- Job: hang a battery pack under a robot's flat deck, so that a mechanic can take it down from below with hand tools.
- Pack: 76 (x) x 266 (y) x 44 mm high, 1.6 kg. A 6 mm soft foam pad on its top is to be squeezed to 4 mm against the deck.
- Two 3 mm leads leave the pack's -x side at y = 52, 17 and 24 mm above its underside.
- The deck is 4 mm thick. M4 nuts are pressed into its top, over open holes, at x = -18 and 10, y = ±145, measured from the pack's centre.
- Room: x = -42 to 43, since a castor swings on one side and a motor rocks on the other. y = ±140, widening to ±157 within 8 mm of the deck, where the tips of two screws stand out of it. Past y = ±142 a wheel comes up through a notch in the deck, so a foot there must end before x = 36. The floor cover lies 53 mm below the deck.
- Shocks of 5 g, or 78 N, in any direction. Dry and dusty.
- 2,000 a year.

With only 53 mm of depth for a 44 mm pack and its foam, the support has to be thin. Bent aluminium sheet of 1.5 mm takes the total to 49.5 mm and leaves over 3 mm below.

It is one blank with no welds: a floor, two end walls and two lips. The walls rise past the pack's ends and turn outward into 19 mm feet against the deck, where four screws reach the nuts from below. The inside is 0.5 mm larger than the pack on every side.

Along the long sides, lips 14 mm high hold the pack fore and aft. They stop about 3 mm under the lower lead, so no edge touches it.

In a downward shock each foot carries 39 N at 11 mm from its wall. Over the 69 mm width that is 39 × 10.75 / 25.9 = 16 MPa. Endways, 78 N on one wall, 25 mm below its foot, gives 75 MPa of about 190.

The model, in build123d:

```python
"""Battery cradle. The origin is under its floor. The end walls rise to two feet, and the lips hold the pack fore and aft."""

from build123d import *

def four(x, y, about=(0, 0)):
    """The corners of a hole pattern."""
    return [(about[0] + i * x, about[1] + j * y) for i in (-1, 1) for j in (-1, 1)]


CLEAR = {3: 3.4, 4: 4.5, 5: 5.5, 6: 6.6}
BATTERY = (76, 266, 44)
FOAM_T = 4
CRADLE_T, CRADLE_PLAY, CRADLE_LIP, CRADLE_FOOT, CRADLE_END_W = 1.5, 0.5, 14, 19, 69
CRADLE_SCREWS = four(14, 145, (-4, 0))


def outline(corners, plane=Plane.XY, inset=0):
    """A closed outline through corners (u, v) or (u, v, radius)."""
    with BuildSketch(plane) as sketch:
        with BuildLine():
            Polyline([c[:2] for c in corners], close=True)
        make_face()
        for u, v, radius in [c for c in corners if len(c) > 2]:
            fillet(sketch.vertices().sort_by_distance((u, v, 0))[0], radius)
        if inset:
            offset(amount=-inset, kind=Kind.INTERSECTION)
    return sketch.sketch


def both_sides(corners):
    """An outline's right half and its mirror image."""
    return corners + [(-c[0], *c[1:]) for c in reversed(corners)]


def holes(points, d, plane=Plane.XY):
    with BuildSketch(plane) as sketch:
        with Locations(points):
            Circle(d / 2)
    return sketch.sketch


CRADLE_X, CRADLE_Y = BATTERY[0] / 2 + CRADLE_PLAY, BATTERY[1] / 2 + CRADLE_PLAY  # inside
CRADLE_H, CRADLE_LIP_L = BATTERY[2] + FOAM_T + CRADLE_T, 2 * CRADLE_Y - 12

t, x, y, h = CRADLE_T, CRADLE_X, CRADLE_Y, CRADLE_H
with BuildPart() as cradle:
    extrude(outline(both_sides([(y + t, 0, 2 * t), (y + t, h - t, t), (y + t + CRADLE_FOOT, h - t), (y + t + CRADLE_FOOT, h), (y, h, 2 * t), (y, t, t)]), Plane.YZ), CRADLE_END_W / 2, both=True)
    extrude(outline(both_sides([(x + t, 0, 2 * t), (x + t, CRADLE_LIP), (x, CRADLE_LIP), (x, t, t)]), Plane.XZ), CRADLE_LIP_L / 2, both=True)
    extrude(holes(CRADLE_SCREWS, CLEAR[4], Plane.XY.offset(h)), -t, mode=Mode.SUBTRACT)

result = cradle.part
```
